Where the encoder cable leaves a motor's rear cover, a lid must hold it and keep its seal pressed. Datum is the point where the cable's axis crosses the cover's sloping face, which it meets squarely.

That face narrows evenly from 22.4 mm at its front edge to 21.8 at its rear, and runs 8.2 mm forward of the datum and 9.7 mm back to a ridge. It slopes at 25 degrees; behind the ridge the cover falls away at 30 degrees. Pilot holes 1.8 mm across and 7.4 deep lie 7.8 mm to each side of the datum. The cable is 5.4 mm thick. Just below the face it carries a hexagonal metal ring, 6.6 mm across flats, which must not come out under a 50 N pull. A rubber wedge round the cable stands 0.6 mm above the face and must be pressed level.

Outside, the cable bends away at once. Water jets reach this spot. 100,000 a year.

The lid is a 3 mm plate of glass-filled PBT, moulded square to its flat underside. Its edges carry on the outline of the cover, including the fall behind the ridge, so no step is left to catch a cable.

The hole decides whether the cable holds. At the underside it is 5.7 mm: the cable slips through, but the 6.6 mm ring can't follow. With 50 N on that narrow shoulder, the plastic sees about 4 MPa. Towards the outside the hole widens, but its wall leans only 8.5 degrees and by itself would end at 6.6 mm in a sharp edge, over which the jacket bends. So that outer edge is rounded to a radius of 1.5 mm. This opens the hole to 9.2 mm on the outside, 1.1 mm short of the screws' 4.2 mm heads. The rounding ends 1.7 mm above the underside, so the shoulder there keeps its full width.

Two tapping screws, 2.2 x 9.5, go through holes of 2.4 to 2.5 mm and reach 6.5 mm into the pilots. They draw the flat underside down on the face, and that alone presses the rubber by its 0.6 mm; the fitter has nothing to set.

CAD program (FreeCAD, mm):

```python
"""Hood cap. Closes the hood, squeezes the cable's bush and takes the pull from its crimp ring; z = 0 lies on the hood's slope."""

import math
import FreeCAD as App
import Part
from FreeCAD import Vector

SIZE = 60
COVER_FRONT = 77
LENGTH = 99
MOULD_DRAFT = 1
HOOD_W = 22.4
HOOD_EAVES = (31.1, 35.3)  # height of the hood at its front and at its rear
HOOD_SLOPE = 25
ROOF_SLOPE = 30
CAP_T = 3
CAP_CABLE = 8.2  # up the slope from the front
CAP_SCREW_X = 7.8
CAP_EDGE_R = 1.5  # of the hole's outer edge, over which the cable bends
ENCODER_CABLE_D = 5.4


def polar(r, angle):
    return r * math.cos(math.radians(angle)), r * math.sin(math.radians(angle))


def tan(angle):
    return math.tan(math.radians(angle))


HOOD_PLANE = App.Placement(
    Vector(0, HOOD_EAVES[0], COVER_FRONT) + Vector(0, *polar(CAP_CABLE, 90 - HOOD_SLOPE)),
    App.Rotation(Vector(1, 0, 0), -90 - HOOD_SLOPE),
)


def prism(points, direction):
    return Part.Face(Part.makePolygon(points + points[:1])).extrude(direction)


def hood_block(rise):
    """The hood, which is the part of the cover with the sloping face, from the motor's axis up, with its front slope raised by `rise`; its sides taper to the rear."""
    front = HOOD_EAVES[0] + rise / math.cos(math.radians(HOOD_SLOPE))
    run = (HOOD_EAVES[1] - front + (LENGTH - COVER_FRONT) * tan(ROOF_SLOPE)) / (tan(HOOD_SLOPE) + tan(ROOF_SLOPE))
    rear = HOOD_W / 2 - (LENGTH - COVER_FRONT) * tan(MOULD_DRAFT)
    side_view = [
        Vector(-HOOD_W, 0, COVER_FRONT),
        Vector(-HOOD_W, front, COVER_FRONT),
        Vector(-HOOD_W, front + run * tan(HOOD_SLOPE), COVER_FRONT + run),
        Vector(-HOOD_W, HOOD_EAVES[1], LENGTH),
        Vector(-HOOD_W, 0, LENGTH),
    ]
    top_view = [
        Vector(-HOOD_W / 2, 0, COVER_FRONT),
        Vector(HOOD_W / 2, 0, COVER_FRONT),
        Vector(rear, 0, LENGTH),
        Vector(-rear, 0, LENGTH),
    ]
    hood = prism(side_view, Vector(2 * HOOD_W, 0, 0))
    hood = hood.common(prism(top_view, Vector(0, SIZE, 0))).removeSplitter()
    edges = [e for e in hood.Edges if e.CenterOfMass.z > COVER_FRONT + run + 0.5 and e.CenterOfMass.y > 1]
    return hood.makeChamfer(0.35, edges)


cap = hood_block(CAP_T).transformed(HOOD_PLANE.inverse().toMatrix())
cap = cap.common(Part.makeBox(2 * SIZE, 2 * SIZE, SIZE, Vector(-SIZE, -SIZE, 0)))
cap = cap.cut(Part.makeCone(ENCODER_CABLE_D / 2 + 0.15, ENCODER_CABLE_D / 2 + 0.6, CAP_T))
cap = cap.makeFillet(CAP_EDGE_R, [e for e in cap.Edges if e.CenterOfMass.distanceToPoint(Vector(0, 0, CAP_T)) < 0.1])
for x in (CAP_SCREW_X, -CAP_SCREW_X):
    cap = cap.cut(Part.makeCone(1.2, 1.25, CAP_T, Vector(x, 0, 0)))

result = cap
Part.show(result)
```
